- Command key on top of a toy robot, for small fingers.
- Z = 0 is the underside of the shell's guide; up is positive.
- Guide hole: 9.1 mm across, narrowing upward by 1° a side. The shell's outside is at about Z 2.9.
- A rubber dome pushes up from below with a 3.4 mm post, free height Z −0.6. The key works against about 1.5 N.
- Contact closes once the dome's post is pushed down to Z −1.5.
- A fixed plate at Z −2.7, with a 7.6 mm hole round the dome, takes hard presses of up to 50 N.
- Walls below the shell stand 5.7 mm from the key's axis.
- Presses at the edge must register.
- 400,000 a year, four in each robot.

The key is a hollow ABS cap, 8.7 mm across, with a flange at its foot. The flange is 10.5 mm wide and 0.9 mm thick. It stops against the shell at the top of the stroke and on the plate at the bottom, so a 50 N press goes round the dome and not through it.

With the flange's underside at Z −0.9, the dome is squeezed 0.3 mm at rest, which stops rattle. The stroke is 1.8 mm and contact comes after 0.6 mm. Pressed at its edge, the key rocks on the far side of the flange, but with 0.4 mm of play in a guide 2.9 mm high it binds at about 7°. Its middle has then moved about 0.64 mm, only 0.04 mm past contact, and moulding tolerances can use that up. Before it is made, the cap must be slimmed from 8.7 to 8.5 mm, with the flange kept at 10.5 mm; the key then rocks right down to the plate and its middle moves about 0.9 mm.

The top stands about 2 mm above the shell, so it is still just proud when fully down. A 1.8 mm stem carries the push to the dome. The wall is 1.3 mm and the roof 1.5 mm. The mould parts at the flange, which keeps flash off the sliding sides.

The model, in OpenSCAD:

```openscad
// Round key. Z counts from the floor under the robot: the underside of the shell's guide, the brief's Z = 0, is at key_seat.

$fn = 96;

corner_r = 0.4;
round_key_d = 8.7;
round_key_top = 55.1;
key_edge_r = 0.7;
key_roof = 1.5;
key_stem_d = 1.8;
key_seat = 50.2;
key_flange_t = 0.9;
key_flange_lap = 0.9;
key_wall = 1.3;
key_bottom = key_seat - key_flange_t;
draft = 1;

// How far a drafted wall leans over a height.
function lean(height) = height * tan(draft);

function arc(middle, r, from, to, steps = 24) = [
    for (i = [0:steps])
        let (a = from + (to - from) * i / steps)
        middle + r * [cos(a), sin(a)]
];

// A hollow cap with a flange under the shell and a stem that bears on the rubber dome.
module key_cap(d, top) {
    roof = top - key_roof;
    edge_z = top - key_edge_r;
    corner_z = roof - corner_r;

    stem_corner_x = key_stem_d / 2 + lean(corner_z - key_bottom) + corner_r / cos(draft);
    wall_corner_x = d / 2 - key_wall - lean(corner_z - key_bottom) - corner_r / cos(draft);
    edge_x = d / 2 - lean(edge_z - key_seat) - key_edge_r / cos(draft);

    rotate_extrude()
        polygon(concat(
            // stem
            [[0, key_bottom], [key_stem_d / 2, key_bottom]],
            // underside of the roof
            arc([stem_corner_x, corner_z], corner_r, 180 - draft, 90),
            arc([wall_corner_x, corner_z], corner_r, 90, draft),
            [[d / 2 - key_wall, key_bottom]],
            // flange
            [
                [d / 2 + key_flange_lap, key_bottom],
                [d / 2 + key_flange_lap - lean(key_flange_t), key_seat],
                [d / 2, key_seat]
            ],
            // rounded top edge
            arc([edge_x, edge_z], key_edge_r, draft, 90),
            [[0, top]]
        ));
}

key_cap(round_key_d, round_key_top);
```
